We need the running surface at the outer end of a swinging axle tube on a walk-behind transplanter. The tube is square, 38 mm with 4 mm corners, in weldable structural steel. Measure from its outer end. A bronze bush, bore 60 mm and 6 mm long, sits in a fixed plate from 1 to 7 mm inboard. An arm welded to the tube has its face 8 mm inboard. A 32 mm square tube, which carries the wheel, slides in the tube's 32.8 mm bore and comes out at this end, so the bore must stay open. Around that sliding tube, 30 mm outboard of the end is free.

The tube turns slowly through 64 degrees to level the machine. A cylinder beside the bush loads it with up to 5.6 kN, and the wheel adds about 0.9 kN. Mud and rain reach the joint. We build 500 a year, one in each machine.

A round bush has to run on a square tube, so the part is a disc with a square window. The window is 38.3 mm with 4 mm corners, which slides over the tube and leaves a gap that a weld can close. S355 welds well to the tube.

The disc is 8 mm thick. It fills the space between the tube's end and the arm, and stands 1 mm past the bush on both sides, so the bush bears over its full length. The pressure is 6,500 / (60 x 6) = 18 MPa, which bronze carries at this slow swing.

At the window's corners 4.5 mm of wall remains, and the tube backs it up. A laser cuts disc and window in one go. A cut edge would wear the bronze, so the rim is cut 0.3 mm over size and ground to 59.9 mm, for 0.1 mm of play.

The model, in build123d:

```python
"""Tube ring."""

import math
from build123d import *

OUTER_TUBE = (38, 2.6, 4)
TUBE_TURN = -16


def route(points, radii, closed=False):
    """Straights and bends through points; radii is one bend radius, or one for each point."""
    points = [Vector(p) for p in points]
    radii = radii if isinstance(radii, (list, tuple)) else [radii] * len(points)
    corners = []
    for k, (p, r) in enumerate(zip(points, radii)):
        if not r or not closed and k in (0, len(points) - 1):
            corners.append([p])
            continue
        a, b = (points[k - 1] - p).normalized(), (points[(k + 1) % len(points)] - p).normalized()
        half = math.radians(a.get_angle(b)) / 2
        corners.append([p + a * (r / math.tan(half)), p + (a + b).normalized() * (r / math.sin(half) - r), p + b * (r / math.tan(half))])
    edges = []
    for k, corner in enumerate(corners):
        edges += [Edge.make_three_point_arc(*corner)] if len(corner) == 3 else []
        after = corners[(k + 1) % len(corners)][0]
        if (closed or k + 1 < len(corners)) and (after - corner[-1]).length > 1e-6:
            edges.append(Edge.make_line(corner[-1], after))
    return edges


def outline(*corners):
    """The face inside corners (x, y) or (x, y, radius)."""
    return Face(Wire(route([c[:2] for c in corners], [c[2] if len(c) > 2 else 0 for c in corners], closed=True)))


def oblong(x0, y0, x1, y1, r=0):
    return outline((x0, y0, r), (x1, y0, r), (x1, y1, r), (x0, y1, r))


def square(size, r, turn=0):
    return oblong(-size / 2, -size / 2, size / 2, size / 2, r).rotate(Axis.Z, turn)


def disc(d, at=(0, 0)):
    return Face(Wire.make_circle(d / 2, Plane((*at, 0))))


ADD = Mode.ADD
CUT = Mode.SUBTRACT


def pad(faces, z0, z1, mode=ADD, on=Plane.XY, draft=0):
    for face in faces if isinstance(faces, list) else [faces]:
        face = face if (face.normal_at().Z > 0) == (z1 > z0) else -face
        extrude(on.offset(z0) * face, amount=abs(z1 - z0), taper=draft, mode=mode)


def holes(d, places, z0=-1, z1=30, on=Plane.XY):
    pad([disc(d, p) for p in places], z0, z1, CUT, on)


def flat(face, t, *bores):
    """A flat piece; each of bores is (diameter, places), or a face that is cut out."""
    with BuildPart() as part:
        pad(face, 0, t)
        for bore in bores:
            holes(*bore) if isinstance(bore, tuple) else pad(bore, 0, t, CUT)
    return part.part


RING_OUTER = 59.9


def tube_window(section):
    return square(section[0] + 0.3, section[2], TUBE_TURN)


d = RING_OUTER

result = flat(disc(d), 8, tube_window(OUTER_TUBE))
```
